Each wheel of a 60 kg indoor robot is carried from one side only, by an upright plate. Design the fixed axle between plate and wheel hub.

Measured outward from the hub's inner end:

- The hub runs from 0 to 36 mm, with a 12 x 28 x 8 mm ball bearing flush in each end. The inner rings are 17.1 mm across outside, and a loose sleeve keeps them apart.
- The plate is 6 mm thick, has a 12 mm bore, and lies from −9 to −3 mm. The turning hub must not touch it.
- The tyre's middle is at 30 mm. Take 300 N there, half the robot on one wheel.
- Gear teeth at 6 mm push with up to 190 N.
- The inner rings must be clamped, and the wheel must come off with hand tools.

Half the robot may hang on an axle only 12 mm thick, so I take steel, which is three times as stiff as aluminium. It is turned from C45 and blackened.

A 16 mm collar, 3 mm long, stands between plate and bearing. It keeps the hub off the plate, and touches only the inner ring. Behind it, a spigot of 11.96 mm enters the plate's bore by 5 mm.

A 6.6 mm bore takes one M6 screw through axle and plate, which clamps everything. Its nut alone would slip into the plate's 12 mm bore, so a 16 mm cap goes between nut and plate. The spigot ends 1 mm short of that cap, which therefore bears on the plate. The journal ends at 35.7 mm, 0.3 mm short of the outer bearing, so an end cap presses on the ring and not on the axle.

The weakest section is the spigot at the collar. The moment there is at most 300 × 33 + 190 × 9 = 11,600 N mm. On a section modulus of 152 mm³ that makes 76 MPa, far below the steel's yield, even before the clamped collar takes its share.

The model, in OpenSCAD:

```openscad
// Stub axle.

$fn = 96;

CLEAR_6 = 6.6;  // clearance drill
LEAD_IN = 0.5;  // chamfer on turned corners
PILOT_PLAY = 0.04;  // off the diameter of every spigot
AXLE_BEARING_BORE = 12;  // 6001
PIN_PILOT = 5;
PIN_SHORT = 0.3;  // a pin or shaft ends so far short of its cap or gear, which then clamps the rings
AXLE_COLLAR_D = 16;
AXLE_COLLAR = 3;
WHEEL_HUB_LENGTH = 36;

bore_r = CLEAR_6 / 2;
pilot_r = (AXLE_BEARING_BORE - PILOT_PLAY) / 2;
collar_r = AXLE_COLLAR_D / 2;
shaft_r = AXLE_BEARING_BORE / 2;
bottom = -AXLE_COLLAR - PIN_PILOT;
top = WHEEL_HUB_LENGTH - PIN_SHORT;

// The collar's lead-ins take at most a fifth of its shoulders
collar_lead_low = min(LEAD_IN, 0.2 * (collar_r - pilot_r));
collar_lead_high = min(LEAD_IN, 0.2 * (collar_r - shaft_r));

// The half section (radius, z). Every outer corner has a lead-in.
module stub_axle_section() {
    polygon([
        // pilot
        [pilot_r - LEAD_IN, bottom],
        [pilot_r, bottom + LEAD_IN],
        [pilot_r, -AXLE_COLLAR],
        // collar
        [collar_r - collar_lead_low, -AXLE_COLLAR],
        [collar_r, -AXLE_COLLAR + collar_lead_low],
        [collar_r, -collar_lead_high],
        [collar_r - collar_lead_high, 0],
        // bearing seat
        [shaft_r, 0],
        [shaft_r, top - LEAD_IN],
        [shaft_r - LEAD_IN, top],
        // bore
        [bore_r + LEAD_IN, top],
        [bore_r, top - LEAD_IN],
        [bore_r, bottom + LEAD_IN],
        [bore_r + LEAD_IN, bottom]
    ]);
}

rotate_extrude()
    stub_axle_section();
```
